Torque passes from a milling spindle to its tool holder through two of these, one on each side of the taper. The datum is the spindle's front face and its axis.

- Spindle: a slot 15.9 wide and 8 deep runs across the face. An M6 thread, 8 deep, lies in its floor at a radius of 33.
- The taper's mouth is 44.45 across, the spindle's nose 88.88.
- Holder: slots 16.1 wide in a flange 63 across, which lies from 1.6 to 11.6 in front of the face.
- Torque: 110 N m near stall, with the shocks of interrupted milling.
- Holders are changed often. A worn piece must be replaceable from the front.
- 40 a year.

Shocks and frequent tool changes call for a tough steel, so I mill these from heat-treated 42CrMo4 bar and blacken them. No hardening follows that could warp the fit.

The width is 15.88, a close fit in the spindle's slot, so the slot and not the screw takes the torque. The height is 16: 8 in the spindle and 8 in front, still 3.6 short of the holder's slot end. The length of 19 reaches from radius 23.5 to 42.5, inside the nose and clear of the taper.

The holder's flange ends at 31.5, and at the key's flanks, 8 mm off the middle, already at 30.5. So only about 6 x 6.4 mm of flank works. Each key takes 110 / 0.0275 / 2 = 2.0 kN there, or 52 MPa.

One M6 screw holds it, sunk 6.5 mm so that its head stays below the surface. The four corners that run along the axis are chamfered by 1 mm.

The part in build123d (millimetres):

```python
"""Drive key. z = 0 is the spindle's front face, and +z runs into the spindle.
The origin is on the screw's axis, 33 from the spindle's axis; x runs along the spindle's radius."""

import math
from typing import NamedTuple
from build123d import *

NZ = (0, 0, -1)
METRIC = {4: (0.7, 3.3, 4.5, 8), 5: (0.8, 4.2, 5.5, 9), 6: (1, 5, 6.6, 11), 8: (1.25, 6.8, 9, 14),
          10: (1.5, 8.5, 11, 18), 12: (1.75, 10.2, 13.5, 20), 16: (2, 14, 17.5, 28)}


class Size(NamedTuple):
    """A hole of d by depth; its first part, the thread, reamed seat or counterbore, is wide by wide_depth."""
    kind: str
    d: float
    depth: float
    through: bool = False
    wide: float = 0
    wide_depth: float = 0
    lead_in: float = 0
    fine: float = 0  # the pitch of a fine thread


class Holes(NamedTuple):
    """Holes of one size in a face that looks along out."""
    name: str
    size: Size
    out: tuple
    points: list


def clearance(m, depth, sunk=0):
    return Size("drilled", METRIC[m][2], depth, True, METRIC[m][3] if sunk else 0, sunk)


def chamfered(points):
    """Corners (a, b) or (a, b, chamfer) as plain points."""
    plain = []
    for k, (a, b, *size) in enumerate(points):
        if not size:
            plain.append((a, b))
            continue
        for p, q, *_ in (points[k - 1], points[(k + 1) % len(points)]):
            run = math.hypot(p - a, q - b)
            plain.append((a + (p - a) * size[0] / run, b + (q - b) * size[0] / run))
    return plain


def plate(x0, x1, y0, y1, corner):
    return chamfered([(x0, y0, corner), (x1, y0, corner), (x1, y1, corner), (x0, y1, corner)])


DRIVE_W = 15.9
DRIVE_L = 19
DRIVE_H = 8
DRIVE_SUNK = 6.5
DRIVE_SCREW = Holes("screw", clearance(6, 2 * DRIVE_H, DRIVE_SUNK), NZ, [(0, 0, -DRIVE_H)])
DRIVE_OUTLINE = plate(-DRIVE_L / 2, DRIVE_L / 2, -DRIVE_W / 2 + 0.01, DRIVE_W / 2 - 0.01, 1)


def outline(points, plane=Plane.XY):
    with BuildSketch(plane) as sketch:
        with BuildLine():
            Polyline(*points, close=True)
        make_face()
    return sketch.sketch


def drill(*patterns):
    """Cuts patterns of holes out of the part that is being built."""
    for holes in patterns:
        size = holes.size
        with Locations(*[Plane(p, z_dir=holes.out) for p in holes.points]):
            if size.wide and size.wide_depth < size.depth:
                CounterBoreHole(size.d / 2, size.wide / 2, size.wide_depth, size.depth)
            else:
                Hole(max(size.d, size.wide) / 2, size.depth)
            if size.lead_in:
                mouth = max(size.d, size.wide) / 2 + size.lead_in
                Cone(mouth - size.lead_in - 0.2, mouth, size.lead_in + 0.2, align=(Align.CENTER, Align.CENTER, Align.MAX), mode=Mode.SUBTRACT)


with BuildPart() as key:
    extrude(outline(DRIVE_OUTLINE), DRIVE_H, both=True)
    drill(DRIVE_SCREW)

result = key.part
```
